- Carries the zoom camera of a robot's head, and tilts with it from -20 to 60°.
- Datum: the middle of the tilt axis; x along the axis, y along the view, z up.
- Camera: 50 mm wide, 60 high, its edges along the view rounded by 4 mm, centred on the axis, about 0.26 kg. Two M3 threads in its underside at y = ±12.
- Two pivots with 32 mm flanges bear on the part's outer sides at x = ±29. Each has three screw holes of 3.4 mm on a 25 mm circle.
- The pivots' bearings stand in the head's frame, whose inner faces are at x = ±42.
- A magnet of 4 x 3 mm must sit in the side at -x, at y = -15, z = -23, to mark the home position.
- Dry, under a dome.
- 150 a year.

The camera needs a floor below it and a side plate at each pivot, and that is a folded U. It is cut from 3 mm 5052 sheet, which bends without cracking and is light to swing.

The pivots fix the outside at 58 mm. Inside, 52 mm remain, so the camera has 1 mm a side, and its rounded edges clear the 3 mm radius inside the bends. The floor's top lies at z = -30, just under the camera, which puts the tilt axis at half the camera's height and keeps the holding torque small.

The sides are 40 mm wide and end in a 20 mm radius about the axis, so each 32 mm flange lies fully on metal. Three M3 threads are tapped straight into the sheet; 3 mm give six turns. The pivots' holes have 0.2 mm of play round the screws, so both pivots can be lined up before they are tightened.

The 3 mm sheet is just as thick as the magnet is long, so the magnet is glued nearly flush in a 4.1 mm hole. This hole ends only 2 mm from the bend, which would pull it out of round, so it is drilled after folding. Tumbling rounds the edges, which is kinder to the camera's lead.

The model, in build123d:

```python
"""Cradle. About the tilt axis."""

from math import cos, radians, sin
from build123d import *

CUT, KEEP = Mode.SUBTRACT, Mode.INTERSECT
X, Y, Z = Vector(1, 0, 0), Vector(0, 1, 0), Vector(0, 0, 1)
YOKE_T = 3
CRADLE_HALF = 29
CRADLE_DROP = 33
TRUNNION_PCD = 25
ZOOM_SCREWS = [(0, -12), (0, 12)]
TILT_HOME_AT = (-15, -23)
MAGNET_HOLE = 4.1


def prism(sketch, axis, start, end, mode=Mode.ADD):
    """Extrudes a sketch along x (drawn in y, z), y (in x, z) or z (in x, y)."""
    plane, way = {"x": (Plane.YZ.offset(start), X), "y": (Plane.XZ.offset(-start), Y), "z": (Plane.XY.offset(start), Z)}[axis]
    extrude(plane * sketch, amount=end - start, dir=way, mode=mode)


def shape(*corners):
    """A closed outline through corners (u, v), or (u, v, radius) where it is rounded."""
    with BuildSketch() as sketch:
        with BuildLine():
            Polyline([c[:2] for c in corners], close=True)
        make_face()
        for u, v, radius in (c for c in corners if len(c) == 3):
            fillet(sketch.vertices().sort_by_distance((u, v, 0))[0], radius)
    return sketch.sketch


def symmetric(*corners):
    """An outline from its right half."""
    return shape(*corners, *((-u, *rest) for u, *rest in reversed(corners)))


def discs(d, spots=((0, 0),)):
    with BuildSketch() as sketch:
        with Locations(*spots):
            Circle(d / 2)
    return sketch.sketch


def pads(w, h, radius, spots=((0, 0),)):
    """Rounded rectangles, or slots where the radius is half the smaller side."""
    with BuildSketch() as sketch:
        with Locations(*spots):
            if 2 * radius < min(w, h):
                RectangleRounded(w, h, radius)
            else:
                SlotOverall(max(w, h), min(w, h), rotation=90 * (h > w))
    return sketch.sketch


def bore(d, axis, start, end, spots=((0, 0),)):
    prism(discs(d, spots), axis, start, end, CUT)


def circle_of(d, count=4, start=45):
    return [(d / 2 * cos(radians(start + 360 * k / count)), d / 2 * sin(radians(start + 360 * k / count))) for k in range(count)]


def channel(half, height, t):
    """The section of a folded U, by its outside sizes, with its back on v = 0 and bends of one thickness inside."""
    return symmetric((half, 0, 2 * t), (half, height), (half - t, height), (half - t, t, t))


TRUNNION_SCREWS = circle_of(TRUNNION_PCD, 3, 270)

with BuildPart() as part:
    prism(Pos(0, -CRADLE_DROP) * channel(CRADLE_HALF, CRADLE_DROP + 20, YOKE_T), "y", -20, 20)
    prism(pads(40, 100, 20, [(0, -30)]), "x", -CRADLE_HALF, CRADLE_HALF, KEEP)
    prism(discs(14) + discs(3, TRUNNION_SCREWS), "x", -CRADLE_HALF, CRADLE_HALF, CUT)
    bore(3.4, "z", -CRADLE_DROP, YOKE_T - CRADLE_DROP, ZOOM_SCREWS)
    bore(MAGNET_HOLE, "x", -CRADLE_HALF, 0, [TILT_HOME_AT])

result = part.part
```
